- Needed: a removable guard over the two propellers on one side of a 40 g toy quadcopter. It keeps off walls and a flat hand. The owner pulls it off to change a propeller.
- Datum, mm: midway between the two rotor axes, which stand at (0, ±19.5); z from the ground; the body lies toward -x.
- Blades sweep a radius of 16.3 from about z = 19.6 to 22.8. Spinners reach z = 26.4.
- The body's flank is at x = -17.5.
- Guard rings, 36 inside and 42 outside, end at z = 18.5. A light strip lies in each, at radius 19 to 19.9, flush with the top. It must be kept in but not pinched by the fixings.
- Beside the body a waist joins the two rings, its top also at z = 18.5. Slots, 2.6 wide and 1 deep radially, are centred at (20.65, ±19.5) and (0, ±40.15) in the rings and at (-10.4, 0) in the waist. Each opens out below a ledge at z = 15.7. The first four are also open toward the strip.
- 400,000 a year.

Air must pass while a hand is kept out, so each rotor gets an open dome of ribs about 1.1 mm thick. The spokes run from a 4.2 mm hub through a 28.4 mm hoop to a base hoop 39.1 mm across. The hub's underside at z = 28.6 clears the spinner by 2.2 mm.

Toward the body each dome ends in an arch 8.4 mm from the axis. This saves material, but leaves a strip beside the body uncovered. The two domes share a leg and a stretch of hoop, so one moulding covers both rotors. The base hoop lies over most of each light strip and keeps it in.

Polypropylene suits the five snap tabs. Each has two prongs that spring along the ring, so the hold does not depend on the dome's stiffness. The barbs catch 0.35 mm a side, and the 1 mm slit gives them room to close. Their backs slope at 25 degrees, so a firm pull frees the cage.

CAD program (CadQuery, mm):

```python
"""Cage. Two domes in one piece; origin midway between their rotors."""

import math
import cadquery as cq

ROTOR_Y = 19.5
SEAM = 18.5  # top of the rings, on which the cage sits
DRAFT = 0.6
CLIP_ANGLES = (-90, 0)
CLIP_OUT = 21.95
CLIP_CATCH = 15.7
CAGE_TOP, CAGE_R, CAGE_T, CAGE_HUB, CAGE_RIB = 29.7, 19.55, 1.1, 2.1, 1.15  # the ribs' thickness
HOOP_R, BASE_HOOP_H, ARCH_X, SPOKES = 14.2, 1.7, -8.4, 6
TAB_IN, TAB_OUT, TAB_W, TAB_SLIT, TAB_END, TAB_PLAY = 20.25, 21.05, 2.4, 1, 14.5, 0.1
BARB, BARB_SLOPE = 0.45, 25  # the barbs' backs slope, so that a firm pull frees the cage
BARB_TIP = CLIP_CATCH - (BARB - TAB_PLAY) * math.tan(math.radians(BARB_SLOPE))
WAIST_TAB = ARCH_X - 2 + (TAB_IN + TAB_OUT) / 2  # a fifth tab, turned round and shifted by this, holds the arches down


def rise(height, angle=DRAFT):
    return abs(height) * math.tan(math.radians(angle))


def block(x0, x1, y0, y1, z0, z1, draft=0):
    """A box with these sizes at z0, narrowing by the draft toward z1."""
    plane = cq.Plane(((x0 + x1) / 2, (y0 + y1) / 2, z0), (1, 0, 0), (0, 0, z1 - z0))
    return cq.Workplane(plane).rect(x1 - x0, y1 - y0).extrude(abs(z1 - z0), taper=draft)


def turn(solid, angle):
    return solid.rotate((0, 0, 0), (0, 0, 1), angle)


def at_waist(solid):
    """Carries a tab, or what takes it, from the outside of a ring to the waist."""
    return turn(solid, 180).translate((WAIST_TAB, 0, 0))


def dome(inset=0):
    """The solid under the cage's outer surface, or under one that lies further in."""
    knee, hip = (17.3 - 0.45 * inset, 26.2 - 0.9 * inset), (CAGE_R - 0.1 - inset, 23)
    solid = (
        cq.Workplane("XZ")
        .moveTo(CAGE_R - inset, SEAM)
        .lineTo(0, SEAM)
        .lineTo(0, CAGE_TOP - inset)
        .lineTo(1.5, CAGE_TOP - inset)
        .threePointArc((9.5 - 0.2 * inset, 28.8 - inset), knee)
        .threePointArc((18.85 - 0.83 * inset, 24.9 - 0.55 * inset), hip)
        .close()
        .revolve(360, (0, 0, 0), (0, 1, 0))
    )
    return turn(solid, 170)  # its seam lies in the open side


def cage_tab():
    """A bridge over the light strip, and two prongs that spring along the ring, so that their hold doesn't hang on the dome's stiffness."""
    inner, outer = TAB_SLIT / 2, TAB_W / 2
    prong = [(inner, SEAM), (inner + rise(SEAM - TAB_END), TAB_END), (outer - 0.25, TAB_END), (outer + BARB, BARB_TIP - 0.1), (outer + BARB, BARB_TIP),
             (outer, BARB_TIP + BARB * math.tan(math.radians(BARB_SLOPE))), (outer, SEAM)]
    bridge = [(CAGE_R - 0.5, SEAM), (TAB_OUT, SEAM), (TAB_OUT, SEAM + 0.7), (TAB_OUT - 0.3, SEAM + 1), (CAGE_R - 0.5, SEAM + 1)]
    return (
        cq.Workplane("YZ")
        .polyline(prong)
        .close()
        .extrude(CLIP_OUT)
        .mirror("XZ", union=True)
        .intersect(block(TAB_IN, TAB_OUT, -TAB_W, TAB_W, SEAM, TAB_END - 1, DRAFT))
        .union(cq.Workplane("XZ", origin=(0, TAB_W / 2, 0)).polyline(bridge).close().extrude(TAB_W))
    )


reach, top = CAGE_R + 1, CAGE_TOP + 0.5
ribs = cq.Workplane("XY", origin=(0, 0, SEAM)).circle(reach).extrude(BASE_HOOP_H)
for k in range(SPOKES // 2):
    ribs = ribs.union(turn(block(-reach, reach, -CAGE_RIB / 2, CAGE_RIB / 2, SEAM, top, DRAFT), 90 + k * 360 / SPOKES))
ribs = (
    ribs.union(cq.Workplane("XY", origin=(0, 0, top - 3)).circle(CAGE_HUB).extrude(3))
    .union(cq.Workplane("XY", origin=(0, 0, 25)).circle(HOOP_R).circle(HOOP_R - 0.9).extrude(top - 25))
    .cut(block(-reach - 1, ARCH_X, -reach - 1, reach + 1, SEAM - 1, top + 1))
    .union(block(ARCH_X - CAGE_RIB / 2, ARCH_X + CAGE_RIB / 2, -reach, reach, SEAM, top, DRAFT))
)

half = ribs.intersect(dome()).cut(dome(CAGE_T))
for angle in CLIP_ANGLES:
    half = half.union(turn(cage_tab(), angle))
half = half.translate((0, -ROTOR_Y, 0))

cage = (
    half.union(half.mirror("XZ"))
    .union(block(-4.5, 4.5, -0.8, 0.8, SEAM, SEAM + BASE_HOOP_H))  # the domes share their hoop and one leg
    .union(block(-0.5, 0.5, -0.8, 0.8, SEAM + 1, 24.2, DRAFT))
    .union(block(ARCH_X - 0.45, ARCH_X + 0.45, -2.6, 2.6, SEAM, SEAM + BASE_HOOP_H))  # ties the arches' feet
    .union(at_waist(cage_tab()))
)

result = cage
```
